Removable handrails plug into a therapy deck, and this socket holds the foot of one post. It is welded to the side of a 100 mm high aluminium rail, whose top is flush with the socket's; an 18 mm floor panel lies above both. The post is 47.5 mm in diameter, its axis 27.5 mm from the rail's side, and it must stand on something at the bottom. A user pulls sideways with 300 N at 900 mm above the floor. Cleaning water will run in. Twenty are made each year.

The pull acts 964 mm above the middle of the hole, which makes 290 N m. Over a hole 92 mm deep the post answers with a pair of forces of about 4.7 kN. The two walls beside the post carry that in tension at about 15 MPa, so 3.5 mm of wall is enough.

A 55 mm square bar gives that wall round a 48 mm hole, puts the axis 27.5 mm from the rail, and lays a flat side against it for welding. A round tube would touch the rail only along a line. The bar is 100 mm long, as high as the rail.

The hole stops 8 mm above the bottom, so the post stands on a floor of solid metal. A 12 mm drain through that floor lets water out. The socket is 6061-T6, which welds to the aluminium rail, and the hole is roughed out with drills on the mill. A 48 mm drill has a point about 14 mm long, which would break through the 8 mm floor, so the drills stop short and a long end mill brings the hole to size and cuts its floor flat.

CAD program (CadQuery, mm):

```python
"""Handrail socket."""

import cadquery as cq

DECK_RAIL_H = 100
HANDRAIL_SOCKET, HANDRAIL_DEEP = 55, 92  # square bar, welded beside the rail
HANDRAIL_D = 48
HANDRAIL_DRAIN = 12

socket = (
    cq.Workplane("XY")
    .box(HANDRAIL_SOCKET, HANDRAIL_SOCKET, DECK_RAIL_H, centered=(True, True, False))
    .faces(">Z")
    .workplane()
    .cboreHole(HANDRAIL_DRAIN, HANDRAIL_D, HANDRAIL_DEEP)
)

result = socket
```
